We need 20 of these a year, ten per robot, all alike: the small gear on a brushless motor's shaft.

The shaft has an 8 mm spline with 15 teeth, module 0.5, 30 degrees. From its shoulder to its end are 18 mm, and the end has an M4 thread. The driven wheels are module 1.25, 20 degrees, 8 to 8.3 mm wide, with 54 teeth at 42.5 mm centres or 46 teeth at 37.5 mm. Both are cut with a profile shift of -0.3. They lie within the outer 10 mm of the shaft.

The motor turns at up to 6000 rpm and gives 0.75 N m at its current limit. Grease, no oil bath.

Both centre distances call for 14 teeth. At 20 degrees, so few teeth would be undercut at the root, so I shift the profile out by 0.3. About 0.18 is enough to avoid undercut, and 0.3 also balances the wheels' shift.

Wear sets the material, not strength: 0.75 / 0.00875 = 86 N on a tooth is little. But each tooth here meets three to four times as often as one on the driven wheel, at up to 6000 rpm and with only grease, so I use 42CrMo4 steel.

The toothed part is 10 mm wide, so it covers the wheel with some axial tolerance. An 8 mm hub fills the rest of the shaft up to the shoulder, so an end screw can hold the pinion. The hub is 14 mm across, below the root diameter of 15.1 mm, so the hob runs out freely. The spline is broached right through.

The model, in CadQuery:

```python
"""Motor pinion. The hub meets the teeth at z = 0; the shaft's shoulder is at z = -8 and its end at z = 10."""

import math
import cadquery as cq

MODULE = 1.25
BACKLASH = 0.08
PINION_TEETH, PINION_SHIFT = 14, 0.3  # the wheels that it drives are shifted in by as much
MOTOR_SHOULDER = 7
MOTOR_SHAFT = 25
SPLINE_D, SPLINE_ROOT, SPLINE_TEETH, SPLINE_MODULE, SPLINE_FLANK = 8, 6.8, 15, 0.5, 30
SPLINE_CLEAR, SPLINE_PLAY = 0.2, 0.04  # in a bore: on both diameters, and across a tooth


def polar(r, angle):
    return r * math.cos(math.radians(angle)), r * math.sin(math.radians(angle))


def spline(clear=0, play=0):
    """The section of a motor's shaft or, with clearances, of a bore for it."""
    pitch_r, slope = SPLINE_MODULE * SPLINE_TEETH / 2, math.tan(math.radians(SPLINE_FLANK))
    radii = [(d + clear) / 2 for d in (SPLINE_ROOT, SPLINE_D)]
    flank = [(r, math.degrees((math.pi * SPLINE_MODULE / 4 + play / 2 + (pitch_r - r) * slope) / r)) for r in radii]
    tooth = [(r, -a) for r, a in flank] + flank[::-1]
    return [polar(r, a + k * 360 / SPLINE_TEETH) for k in range(SPLINE_TEETH) for r, a in tooth]


def tooth_half_angle(r, teeth, module, shift=0):
    """Half the angle that a 20 degree involute tooth takes at radius r."""
    pressure = math.radians(20)
    roll = math.acos(min(module * teeth / 2 * math.cos(pressure) / r, 1))
    thick = module * (math.pi / 2 + 2 * shift * math.tan(pressure)) - BACKLASH
    return math.degrees(thick / (module * teeth) + math.tan(pressure) - pressure - math.tan(roll) + roll)


def tip_r(teeth, shift=0):
    return MODULE * (teeth / 2 + 1 + shift)


def spur_teeth(teeth, shift=0):
    """A spur gear's outline, with a tooth on +x."""
    tip = tip_r(teeth, shift)
    root = tip - 2.25 * MODULE
    base = MODULE * teeth / 2 * math.cos(math.radians(20))
    middle = (base + tip) / 2
    foot, waist, crest = [tooth_half_angle(r, teeth, MODULE, shift) for r in (base, middle, tip)]
    step = 360 / teeth
    outline = cq.Workplane("XY").moveTo(*polar(root, -foot))
    for a in (k * step for k in range(teeth)):
        outline = (
            outline.lineTo(*polar(base, a - foot))
            .threePointArc(polar(middle, a - waist), polar(tip, a - crest))
            .threePointArc(polar(tip, a), polar(tip, a + crest))
            .threePointArc(polar(middle, a + waist), polar(base, a + foot))
            .lineTo(*polar(root, a + foot))
            .threePointArc(polar(root, a + step / 2), polar(root, a + step - foot))
        )
    return outline.close()


width = 10
hub_d, hub_length = 14, MOTOR_SHAFT - MOTOR_SHOULDER - 10

hub = cq.Workplane("XY").circle(hub_d / 2).extrude(-hub_length)
bore = (
    cq.Workplane("XY", origin=(0, 0, -hub_length - 1))
    .polyline(spline(SPLINE_CLEAR, SPLINE_PLAY))
    .close()
    .extrude(hub_length + width + 2)
)

result = spur_teeth(PINION_TEETH, PINION_SHIFT).extrude(width).union(hub).cut(bore)
```
